- Trim plate that frames two hand controls on the sloping shoulder of a mobile robot's plastic rear cover.
- Emergency stop: a yellow legend disc, 60 across and 1 thick, lies on the cover and must stay fully visible.
- Battery isolator: 122.5 from the stop's centre. Its neck is 22 across, and a rotary handle 38 across screws onto it from outside.
- The flat of the shoulder offers about 230 × 200.
- The plate takes hand knocks and cleaning cloths, but no working load.
- 300 a year.

Nothing here carries load, so the plate is a flat laser-cut blank: 6061-T6, 1.5 thick, anodised dark. The yellow disc stands out against it.

The outline is a slot shape, 205 × 70. The stop's hole is concentric with one round end. At 60.5 it takes the legend disc with 0.25 of play all round, and leaves an even rim of 4.75. The disc rests on the cover itself, so the plate never covers it.

The isolator's neck passes through a 22.3 hole, and its handle sits over the plate. Neck and disc together fix the plate's place and angle, so it needs no screws of its own. But they don't hold it down: the handle does so at one end only, and the 138 from the handle's edge to the far end would lie loose, where a cloth could catch the thin rim and bend it up. So double-sided acrylic film, cut to the plate's outline and holes, bonds the whole back to the cover. It is 0.2 thick, and the disc still stands 0.8 deep in its hole. As the film grips at first touch, the isolator and the stop go in first and guide the plate down; the handle follows.

The model, in CadQuery:

```python
"""Switch plate."""

import cadquery as cq

BUTTON_HOLE, LEGEND_D = 22.3, 60  # IEC 60947-5-1 panel hole, and a stop button's legend
PANEL = (205, 70, 4)
SWITCH_PLATE_T = 1.5  # without the adhesive film on its back, 0.2 thick
REAR_BUTTON_X = 67.5
BREAKER_X = -55

length, width, _ = PANEL
result = (
    cq.Workplane("XY")
    .slot2D(length, width)
    .extrude(SWITCH_PLATE_T)
    .cut(cq.Workplane("XY").center(REAR_BUTTON_X, 0).circle((LEGEND_D + 0.5) / 2).extrude(SWITCH_PLATE_T))
    .cut(cq.Workplane("XY").center(BREAKER_X, 0).circle(BUTTON_HOLE / 2).extrude(SWITCH_PLATE_T))
)
```
